This shaft joins a robot's wrist housing to its forearm and lets the wrist pitch. Measure from the forearm's middle plane.

The housing's two cheeks run from 80 to 110 on each side, both bored 70. The near cheek has four M5 threads, 14 deep, on a 110 mm circle; a ground shim about 1.5 thick goes between that cheek and the shaft. In the forearm sit two taper roller bearings of 50 mm bore, with the backs of their inner rings at 65.75 each side. Seal lips run on 70 mm tracks, from 67 to 77. On the far side a separate hub fills the cheek's bore and provides the track there. Its 50 mm socket takes the shaft's end, up to 110, and an M12 screw through it draws the bearings together.

An end-buffer stop puts an estimated 25 kN across the joint. Dusty. 300 a year.

One stepped piece does three jobs on the near side: a head 126 mm across and 10 mm thick takes the four screws, a 70 mm journal fills the cheek's bore and carries the seal's lip, and its shoulder at 65.75 mm backs the first inner ring. From there a 49.98 mm seat runs through to 110 mm. That is 0.02 mm under the bearings' bore, so the far ring slides as the M12 end screw draws the pair together.

Half the stop's load, 12.5 kN, acts about 29 mm from the middle of the cheek. That bends the shaft with 366 N m, or 31 MPa at the undercut beside the shoulder.

The lip and the dust call for a hard track, so the shaft is turned from 42CrMo4, hardened, and ground on journal and seat. Undercuts at both shoulders let the wheel run out. The head's face has a 4 mm dish. The rest is zinc plated.

The model, in OpenSCAD:

```openscad
// Wrist shaft.

$fn = 192;

PLAY = 0.04;
LEAD_IN = 1;
CONE_PLAY = 0.02;
UNDERCUT = [0.6, 0.3, 2.5, 15];  // DIN 509 E, at the shoulders of hardened shafts: radius, depth, width, slope
EDGE_BREAK = 0.5;
T1 = 1.52;
PITCH = 1.75;  // M12
TAP_DRILL = 10.2;  // M12
CLEARANCE = 5.5;  // M5
SINK = [10, 5.5];  // counterbores, M5

// 30210 taper roller bearing
WRIST_BEARING_BORE = 50;
WRIST_BEARING_WIDTH = 21.75;
WRIST_BEARING_TRACK = 70;

WRIST_SHOULDER = 44;
WRIST_BACK = WRIST_SHOULDER + WRIST_BEARING_WIDTH;
WRIST_OUT = 110;
WRIST_CAP_D = 126;
WRIST_CAP = 10;
WRIST_DISH_D = 94;
WRIST_DISH = 4;
WRIST_CAP_PCD = 110;

WRIST_SEAT = WRIST_BEARING_BORE - CONE_PLAY;
WRIST_SHAFT_END = WRIST_OUT;
WRIST_CAP_FACE = -WRIST_OUT - T1 - WRIST_CAP;

END_SCREW_D = 12;
END_SCREW_DEPTH = 24;
DRILL_POINT = 140;
eps = 0.01;

// The points (r, z) of an undercut, from the shoulder up to the journal.
function undercut(r, z) =
    let (radius = UNDERCUT[0], depth = UNDERCUT[1], width = UNDERCUT[2],
         ramp = depth / tan(UNDERCUT[3]), steps = 12)
    concat(
        [for (k = [0 : steps])
            let (a = 270 - 90 * k / steps)
            [r - depth + radius + radius * cos(a), z + radius + radius * sin(a)]],
        [[r - depth, z + width - ramp], [r, z + width]]
    );

module shaft() {
    cap = WRIST_CAP_D / 2;
    cap_back = WRIST_CAP_FACE + WRIST_CAP;
    track = (WRIST_BEARING_TRACK - PLAY) / 2;
    seat = WRIST_SEAT / 2;
    dish = WRIST_DISH_D / 2;

    rotate_extrude()
        polygon(concat(
            [
                [cap - LEAD_IN, WRIST_CAP_FACE],
                [cap, WRIST_CAP_FACE + LEAD_IN],
                [cap, cap_back - LEAD_IN],
                [cap - LEAD_IN, cap_back]
            ],
            undercut(track, cap_back),
            [
                [track, -WRIST_BACK - LEAD_IN],
                [track - LEAD_IN, -WRIST_BACK]
            ],
            undercut(seat, -WRIST_BACK),
            [
                [seat, WRIST_SHAFT_END - LEAD_IN],
                [seat - LEAD_IN, WRIST_SHAFT_END],
                [0, WRIST_SHAFT_END],
                [0, WRIST_CAP_FACE + WRIST_DISH],
                [dish - 3, WRIST_CAP_FACE + WRIST_DISH],
                [dish, WRIST_CAP_FACE]
            ]
        ));
}

// Tapped hole down from z = 0, with the tap drill's run-out and point.
module end_screw_hole() {
    r = END_SCREW_D / 2;
    drill_r = TAP_DRILL / 2;
    end = -END_SCREW_DEPTH - 3 * PITCH;

    rotate_extrude()
        polygon([
            [0, eps],
            [r, eps],
            [r, -END_SCREW_DEPTH],
            [drill_r, -END_SCREW_DEPTH],
            [drill_r, end],
            [0, end - drill_r / tan(DRILL_POINT / 2)]
        ]);
}

// Counterbored through hole up from z = 0, with its mouth's edge taken off.
module cap_screw_hole() {
    r = CLEARANCE / 2;
    mouth = SINK[0] / 2;

    rotate_extrude()
        polygon([
            [0, -eps],
            [mouth + EDGE_BREAK, -eps],
            [mouth + EDGE_BREAK, 0],
            [mouth, EDGE_BREAK],
            [mouth, SINK[1]],
            [r, SINK[1]],
            [r, WRIST_CAP + eps],
            [0, WRIST_CAP + eps]
        ]);
}

difference() {
    shaft();

    translate([0, 0, WRIST_SHAFT_END])
        end_screw_hole();

    for (a = [0 : 90 : 270])
        rotate([0, 0, a])
            translate([WRIST_CAP_PCD / 2, 0, WRIST_CAP_FACE])
                cap_screw_hole();
}
```
